We need a rail to carry the right-hand side cover of a small quadcopter, 400 a year. The cover weighs about 3 g but gets knocked in crashes.

Datum: the front post's axis at the deck plate's upper face. Give everything as behind / outboard / up, in mm.

- Posts, 3.6 mm in diameter: 0 / 0 and 40.2 / -2.55. The top plate lies 18 up; an O-ring, 3.5 x 1 mm, goes round each post under it.
- Cover's front lug, face forward, M2 thread: 2.9 / 4.75 / 12.0.
- Cover's rear lug, face rearward, M2 thread: 47.3 / 4.75 / 14.6.
- Both lugs have flat inner sides at 1.75 outboard.
- Two M2 screw ends stand at 8.05 / 0.5 and 33.55 / 0.5, up to 11.0; their nuts end at 8.2 up.

The rail drops on from above before the top plate, without screws of its own. Printed covers vary in length by a few tenths.

Two sleeves, a bar and two ears make the rail, printed as one piece in PA12 powder.

The sleeves have a 3.9 mm bore over the 3.6 mm posts and stop 0.6 mm under the top plate. A 45 degree cone at the top receives the 1 mm O-ring. The closed plate squeezes the ring into it, which centres the sleeve and presses the rail down, so no screw is needed.

The bar is 2.4 mm thick and starts 9 mm up, over the nuts. Two arches, 3.4 mm wide, rise to 11.9 mm, 0.9 mm above the screw ends. Its outer face stands 0.2 mm off the lugs' flats, which stops the cover swinging about its screws.

The rear ear touches its lug and locates the cover. The front ear stands 0.5 mm off its lug and has a 3 mm hole for a steel sleeve 3 mm long, which slides to meet the lug. That takes up the variation in length without bending the ear.

The model, in FreeCAD:

```python
"""Right rail. Two sleeves for the posts, a bar between them, and two ears for the fairing.

The origin is the frame's centre on the ground: x runs outboard, y behind and z up. The brief's datum lies at (12.25, -20.8, 10.5)."""

import math

import FreeCAD as App
import Part
from FreeCAD import Vector

sole_t = 3.5  # the frame stands on its four feet, with the screw heads under it 1.5 off the ground
plate_t = 2
arm_t = 3  # in aluminium, nearly as stiff as 3.5 in carbon
stack_room = 18
print_play = 0.3  # between a printed piece and what it fits over
bottom_z = sole_t
arm_z = bottom_z + plate_t
middle_z = arm_z + arm_t
deck_z = middle_z + plate_t
top_z = deck_z + stack_room
m2 = 2
printed_clear = m2 + print_play
limiter_d = 3
slider_l = 3
lead_in = 0.3
stack_pitch = 25.5
post_d = 3.6
sleeve_d = 5.7
sleeve_bore, sleeve_gap = post_d + print_play, 0.6
sleeve_top = top_z - sleeve_gap
ring_seat_d = 5.1
middle_post = (9.7, 19.4)
front_post = (12.25, -20.8)
fix_x, ear_d, ear_t = 17, 5.2, 2
front_fix_z, rear_fix_z = 22.5, 25.1
lug_front_y, lug_rear_y = -17.9, 26.5  # the outer faces of a fairing's lugs
ear_play = (slider_l - ear_t) / 2  # the rear ear locates the fairing; in the front one a sleeve slides to meet the lug
stud_room_w, stud_room_z = 3.4, 22.4  # arches in the bar over the stack screws
lug_w = 6
bar_t = 2.4
heel_play = 0.2


def post_way(spots, z):
    """The bores for posts, from z up to the sleeves' top, with a lead-in below and the O-ring's cone above."""
    bores = []
    for x, y in spots:
        bore = Part.makeCylinder(sleeve_bore / 2, sleeve_top - z, Vector(x, y, z))
        lead = Part.makeCone(sleeve_bore / 2 + lead_in, sleeve_bore / 2, 0.5, Vector(x, y, z))
        seat = Part.makeCone(ring_seat_d / 2, sleeve_bore / 2, (ring_seat_d - sleeve_bore) / 2,
                             Vector(x, y, sleeve_top), Vector(0, 0, -1))
        bores.append(bore.fuse([lead, seat]).removeSplitter())
    return bores


heel_x = fix_x - lug_w / 2 - heel_play
low, high, end = front_fix_z - lug_w / 2, front_fix_z + lug_w / 2, lug_rear_y + ear_t
bar_corners = [(front_post[1], low), (middle_post[1] + 2, low), (end, rear_fix_z - lug_w / 2), (end, rear_fix_z + ear_d / 2),
               (middle_post[1], rear_fix_z + ear_d / 2), (middle_post[1] - 4, high), (front_post[1], high)]
bar_points = [Vector(heel_x, y, z) for y, z in bar_corners]
bar = Part.Face(Part.makePolygon(bar_points + bar_points[:1])).extrude(Vector(-bar_t, 0, 0))

# each arch is open at the bar's underside
arch_r = stud_room_w / 2
for y in (stack_pitch / 2, -stack_pitch / 2):
    left = Vector(heel_x + 1, y - arch_r, stud_room_z - arch_r)
    crown = Vector(heel_x + 1, y, stud_room_z)
    right = Vector(heel_x + 1, y + arch_r, stud_room_z - arch_r)
    foot_right = Vector(heel_x + 1, y + arch_r, low - 1)
    foot_left = Vector(heel_x + 1, y - arch_r, low - 1)
    arch = Part.Wire([Part.Arc(left, crown, right).toShape(),
                      Part.makeLine(right, foot_right),
                      Part.makeLine(foot_right, foot_left),
                      Part.makeLine(foot_left, left)])
    bar = bar.cut(Part.Face(arch).extrude(Vector(-bar_t - 2, 0, 0)))

pieces = [Part.makeCylinder(sleeve_d / 2, sleeve_top - deck_z, Vector(x, y, deck_z)) for x, y in (middle_post, front_post)]

ears = [(lug_front_y - ear_play, front_fix_z, limiter_d, [(front_post[0], 4.5), (front_post[0], -8)]),
        (lug_rear_y + ear_t, rear_fix_z, printed_clear, [(heel_x - 1, ear_d / 2), (heel_x - 1, -lug_w / 2)])]
for y, z, hole, root in ears:
    centre = Vector(fix_x, y, z)
    root_top, root_low = [Vector(x, y, z + rise) for x, rise in root]
    eye_top = Vector(fix_x, y, z + ear_d / 2)
    eye_side = Vector(fix_x + ear_d / 2, y, z)
    # the lower edge heads for a point inside the eye, and stops where it meets the eye's rim
    along = (Vector(fix_x + 1, y, z - 2.3) - root_low).normalize()
    nearest = root_low + along * (centre - root_low).dot(along)
    half_chord = math.sqrt((ear_d / 2) ** 2 - (nearest - centre).Length ** 2)
    eye_low = nearest - along * half_chord
    profile = Part.Wire([Part.makeLine(root_top, root_low),
                         Part.makeLine(root_low, eye_low),
                         Part.Arc(eye_low, eye_side, eye_top).toShape(),
                         Part.makeLine(eye_top, root_top)])
    ear = Part.Face(profile).extrude(Vector(0, -ear_t, 0))
    pieces.append(ear.cut(Part.makeCylinder(hole / 2, ear_t + 2, centre + Vector(0, 1, 0), Vector(0, -1, 0))))

rail = bar.fuse(pieces).removeSplitter()
rail = rail.cut(post_way([middle_post, front_post], deck_z)).removeSplitter()

result = rail
Part.show(result)
```
